A cable conduit, 21 mm thick, arches over a robot's elbow. This bracket holds the eye that it passes through.

- Fixed to a flat on the elbow housing, 103.5 mm from the elbow's axis, with M6 threads 12 and 33 mm above the datum height.
- The eye hangs from an M10 shank, 46.5 mm beyond the axis on the far side, and bears 280 mm above the datum.
- Between them stands a motor, 130 mm square about the axis, up to 185 mm above the datum. The plugs on its side must stay within reach.
- The conduit swings with the forearm and rubs across the bracket on every cycle.
- Load: about 1 kg of conduit, with tugs of 50 N in any direction.
- Dusty hall.
- 120 a year.

The rubbing decides the stock. A laser-cut strip has square edges that would saw at the conduit, so I take round-edged flat bar, 30 x 8 mm, with edges rounded to 3.5 mm. It is S235, zinc plated so that no paint wears off.

The bar rises from the flat, then turns over the motor in two 45° bends instead of one of 90°. That gives the conduit a slope to slide on. The inside radius is 20 mm, two and a half times the thickness, which bends cold.

The level part's underside is at 280 mm, 95 mm above the motor. It carries an 11 mm hole for the eye, 150 mm back from the flat, and runs on 20 mm past it. Cut square, that end would have sawing edges close to the conduit, so they are rounded to 3 mm, corners too, before plating.

A 50 N tug at the eye, in the worst direction, bends the bar at the upper screw hole, where the hole and the rounded edges leave a section modulus of 221 mm³: 50 x 290 / 221 = 66 N/mm². The conduit's own 10 N, 154 mm out, adds 7. Together that is well inside S235. Two 6.6 mm holes take the M6 screws.

The model, in FreeCAD:

```python
"""Conduit bracket. x = 0 lies on the housing's flat, with the elbow's axis at x = -103.5; z = 0 is the datum height."""

import math

import FreeCAD as App
import Part
from FreeCAD import Vector

CLEARANCE = {3: 3.4, 4: 4.5, 5: 5.5, 6: 6.6, 8: 9, 10: 11, 12: 13.5}  # ISO 273 medium
UP = Vector(0, 0, 1)
DOWN = Vector(0, 0, -1)
LEFT = Vector(-1, 0, 0)

MAST_W = 30
MAST_T, MAST_EDGE, MAST_BEND = 8, 3.5, 24  # the conduit slides over its edges
MAST_END = 3  # rounding of the free end, which would saw at the conduit if left square
MAST_H, MAST_KNEE, MAST_REACH, MAST_EYE = 280, 45, 170, 150
MAST_SCREWS_Z = (12, 33)


def rounded_rectangle(centre, length, width, radius):
    x, y = length / 2 - radius, width / 2 - radius
    corners = [(x, y), (-x, y), (-x, -y), (x, -y)]
    arcs = [
        Part.makeCircle(radius, centre + Vector(cx, cy, 0), UP, 90 * i, 90 * i + 90)
        for i, (cx, cy) in enumerate(corners)
    ]
    edges = []
    for i, arc in enumerate(arcs):
        following = arcs[(i + 1) % 4]
        edges += [arc, Part.makeLine(arc.Vertexes[-1].Point, following.Vertexes[0].Point)]
    return Part.Wire(edges)


def fillet_polyline(points, radius):
    """A wire through the points, with its inner corners rounded."""
    edges = []
    start = points[0]
    for before, corner, after in zip(points, points[1:], points[2:]):
        back = (before - corner).normalize()
        ahead = (after - corner).normalize()
        half_turn = (math.pi - back.getAngle(ahead)) / 2
        setback = radius * math.tan(half_turn)
        arc_start = corner + back * setback
        arc_mid = corner + (back + ahead).normalize() * (radius / math.cos(half_turn) - radius)
        arc_end = corner + ahead * setback
        edges.append(Part.makeLine(start, arc_start))
        edges.append(Part.Arc(arc_start, arc_mid, arc_end).toShape())
        start = arc_end
    edges.append(Part.makeLine(start, points[-1]))
    return Part.Wire(edges)


MAST_MITRE = MAST_T / 2 * math.tan(math.radians(22.5))
MAST_WAY = [
    Vector(MAST_T / 2, 0, 0),
    Vector(MAST_T / 2, 0, MAST_H - MAST_KNEE + MAST_MITRE),
    Vector(MAST_MITRE - MAST_KNEE, 0, MAST_H + MAST_T / 2),
    Vector(-MAST_REACH, 0, MAST_H + MAST_T / 2),
]  # its centre line


def make_conduit_bracket():
    path = fillet_polyline(MAST_WAY, MAST_BEND)
    profile = rounded_rectangle(MAST_WAY[0], MAST_T, MAST_W, MAST_EDGE)
    bracket = path.makePipeShell([profile], True, False).removeSplitter()

    end_edges = [e for e in bracket.Edges if e.CenterOfMass.x < -MAST_REACH + 0.01]
    bracket = bracket.makeFillet(MAST_END, end_edges)

    holes = [Part.makeCylinder(CLEARANCE[6] / 2, MAST_T, Vector(MAST_T, 0, z), LEFT) for z in MAST_SCREWS_Z]
    holes.append(Part.makeCylinder(CLEARANCE[10] / 2, MAST_T, Vector(-MAST_EYE, 0, MAST_H + MAST_T), DOWN))
    return bracket.cut(holes)


result = make_conduit_bracket()
Part.show(result)
```
